- Job: right-hand long side of a six-sided welded base ring. It ties two leg-bearing sides together and holds the ring down.
- Datum: middle of the sole, X along the side, Y inward, Z up.
- Ends: each meets a short side at a 60° turn; 744.8 mm between corners on the centre line. The neighbours are 148 mm wide and 70 mm high when finished.
- Hold-down: two solid steel sleeves, 24 mm in diameter, stand upright through the beam at (−254.7, −13.8) and (147.1, 10.3) and are welded in. M12 studs pass through them.
- Cables: two M25 × 1.5 sockets in the outer face at X = 215 and 260, Z = 35. Their harness runs on into the neighbouring side and is laid by hand from below; a floor plate then closes the sole.
- Top and sole must be flat with the rest of the ring after welding.
- Quantity: 10 a year.

This side is a spacer, a clamp point and a cable channel at once, so it is a hollow S235 box, sawn with 30° mitres. The stock is 75 mm high and the welded ring is faced to 70 mm, which leaves 7.5 mm at top and sole and 10 mm in the sides. No rolled tube comes in 148 × 75 × 10 mm with 6 mm corners, so the stock has to be welded from four 10 mm plates: top and sole 148 mm wide, and sides 55 mm high between them, in seams bevelled from outside. The model still has a one-piece tube with 6 mm corners, without these plates and seams.

The sleeve holes are 24.2 mm, drilled through both walls: 0.2 mm of play lets a sleeve drop in for welding. The sleeves take the stud force past the hollow, so the thin top is not pulled down.

The sleeve holes and the mitres have a groove for the weld. Facing takes 2.5 mm off top and sole, and a seam merely laid on them would go with it. Yet the sleeves' seams hold the ring down, since an M12 washer is 24 mm across and bears on the sleeve alone. So before welding, both mouths of each sleeve hole are countersunk 7 mm deep at 45°, and the mitres' outer edges bevelled 7 mm deep at 30° all round; 4.5 mm of seam then stays at top and sole. The model has the faced height, so it shows these grooves 4.5 mm deep at top and sole, and 7 mm deep in the sides. The designers of both neighbouring sides are asked for the same bevel on their mitres, 7 mm deep at 30°, so that each seam fills a 60° V.

Two hand holes of 130 × 80 mm open the sole at X = −105 and 255. The second lies under both sockets, so they can be wired from below. The pair is uneven because the holes must miss the sleeves; the nearest sleeve hole keeps about 26 mm of sole beside its countersink. Three 9 mm holes also pierce the top.

The model, in build123d:

```python
"""Side beam."""

import math
from build123d import *

BOX_W = 148
BOX_H = 70
MITRE = 30
BASE_STOCK_H = 75
BASE_STOCK_R = 6
BOX_WALL = 10
BASE_FACED = (BASE_STOCK_H - BOX_H) / 2  # comes off the top and the sole once the ring is welded
DECK_T = BOX_WALL - BASE_FACED
WELD_GROOVE, GROOVE_SLOPE = 7, 30  # depth into the stock, and slope at the mitres; the sleeve holes' mouths slope 45 degrees
SEAM_T = WELD_GROOVE - BASE_FACED  # what facing leaves of a groove at top and sole
SHORT_AT, LONG_AT = 545, 445  # centre of the ring to the middle of its beams
LONG_L = 2 * (SHORT_AT - LONG_AT / 2) / math.cos(math.radians(MITRE))
SIDE_ANCHORS = [(270, -450), (450, -90)]
SIDE_PIN_HOLES = [(-320, -38), (-200, -6), (-80, 8)]
PIN_HOLE_D = 9
SLEEVE_HOLE = 24.2
HAND_HOLE, HAND_HOLE_Y = (130, 80), -5  # in the ring's sole, where the floor plate closes them
SIDE_HAND_HOLES = (-105, 255)
SOCKET_THREAD = 25
STAGE_ENTRIES = (215, 260)
X, Y, Z = Vector(1, 0, 0), Vector(0, 1, 0), Vector(0, 0, 1)
PITCH = {3: 0.5, 4: 0.7, 5: 0.8, 6: 1, 8: 1.25, 10: 1.5, 12: 1.75}
HIGH = (Align.CENTER, Align.CENTER, Align.MAX)
HOLES = []  # the hole table of the piece that was built last


def sink(points, way, steps, mouth=0.0):
    """Cuts round steps (diameter, depth) into a face that looks along way; mouth is a 90 degree countersink's diameter."""
    with Locations(*[Plane(p, z_dir=way) for p in points]):
        for d, depth in steps:
            Cylinder(d / 2, depth, align=HIGH, mode=Mode.SUBTRACT)
        if mouth:
            Cone(steps[0][0] / 2, mouth / 2, (mouth - steps[0][0]) / 2, align=HIGH, mode=Mode.SUBTRACT)


def listed(kind, points, way, **sizes):
    HOLES.append({"kind": kind, "at": [Vector(p) for p in points], "way": Vector(way), **sizes})


def drilled(points, way, d, depth, through=True):
    sink(points, way, [(d, depth)])
    listed("drill", points, way, d=d, depth=depth, through=through)


def tapped(points, way, d, depth, through=False, pitch=None, cored=False):
    """cored: the stock already has the core hole."""
    pitch = pitch or PITCH[d]
    core = round(d - pitch + 0.01, 1) if pitch > 1.2 else d - pitch
    drill_depth = depth if through else depth + math.ceil(2.5 * pitch)
    sink(points, way, [(d, depth)] if through or cored else [(d, depth), (core, drill_depth)])
    listed("tap", points, way, d=d, pitch=pitch, depth=depth, core=core, drill_depth=drill_depth, through=through, cored=cored)


def rounded(plane, u, v, radius):
    """A sketch of a rectangle with round corners, between the limits u and v."""
    with BuildSketch(plane) as sketch:
        with Locations((sum(u) / 2, sum(v) / 2)):
            RectangleRounded(abs(u[1] - u[0]), abs(v[1] - v[0]), radius)
    return sketch.sketch


def centred(plane, length, width, radius):
    return rounded(plane, (-length / 2, length / 2), (-width / 2, width / 2), radius)


def on(place, point):
    return (place * Pos(*point)).position


def on_long_beam(angle, points):
    return [tuple(on((Rot(0, 0, angle) * Pos(0, -LONG_AT)).inverse(), (x, y, 0)))[:2] for x, y in points]


def base_section():
    with BuildSketch(Plane.YZ) as section:
        with Locations((0, BOX_H / 2)):
            RectangleRounded(BOX_W, BASE_STOCK_H, BASE_STOCK_R)
            Rectangle(BOX_W - 2 * BOX_WALL, BOX_H - 2 * DECK_T, mode=Mode.SUBTRACT)
            Rectangle(2 * BOX_W, BOX_H, mode=Mode.INTERSECT)
    return section.sketch


def hand_hole(x):
    """Lets a hand lay the harness past the mitres and wire the sockets."""
    return centred(Plane((x, HAND_HOLE_Y, 0)), *HAND_HOLE, 15)


def mitred_beam(length, hand_holes):
    """Adds a side of the ring; -y is outward."""
    extrude(base_section(), length, both=True)
    for way in (-1, 1):
        cut = Plane((way * length / 2, 0, 0), z_dir=(way * X).rotate(Axis.Z, way * MITRE))
        split(bisect_by=cut, keep=Keep.BOTTOM)
        # the weld's groove, round the outside of the mitre
        deck = Z * (BOX_H / 2 - SEAM_T)
        side = Z.cross(cut.z_dir) * ((BOX_W / 2 - WELD_GROOVE) / math.cos(math.radians(MITRE)))
        for root in (deck, -deck, side, -side):
            bevel = (cut.z_dir + root.normalized() * math.tan(math.radians(GROOVE_SLOPE))).normalized()
            split(bisect_by=Plane(cut.origin + Z * (BOX_H / 2) + root, z_dir=bevel), keep=Keep.BOTTOM)
    for x in hand_holes:
        extrude(hand_hole(x), DECK_T, mode=Mode.SUBTRACT)


hand = 1

with BuildPart() as beam:
    mitred_beam(LONG_L, [hand * x for x in SIDE_HAND_HOLES])
    for z, way in ((BOX_H, Z), (0, -Z)):  # each mouth is countersunk for the sleeve's weld
        sleeves, mouth = [(hand * x, y, z) for x, y in on_long_beam(60, SIDE_ANCHORS)], SLEEVE_HOLE + 2 * SEAM_T
        sink(sleeves, way, [(SLEEVE_HOLE, DECK_T)], mouth)
        listed("drill", sleeves, way, d=SLEEVE_HOLE, depth=DECK_T, through=True, countersink=mouth)
    drilled([(hand * x, y, BOX_H) for x, y in SIDE_PIN_HOLES], Z, PIN_HOLE_D, DECK_T)
    tapped([(hand * x, -BOX_W / 2, BOX_H / 2) for x in STAGE_ENTRIES], -Y, SOCKET_THREAD, BOX_WALL, through=True, pitch=1.5)

result = beam.part
```
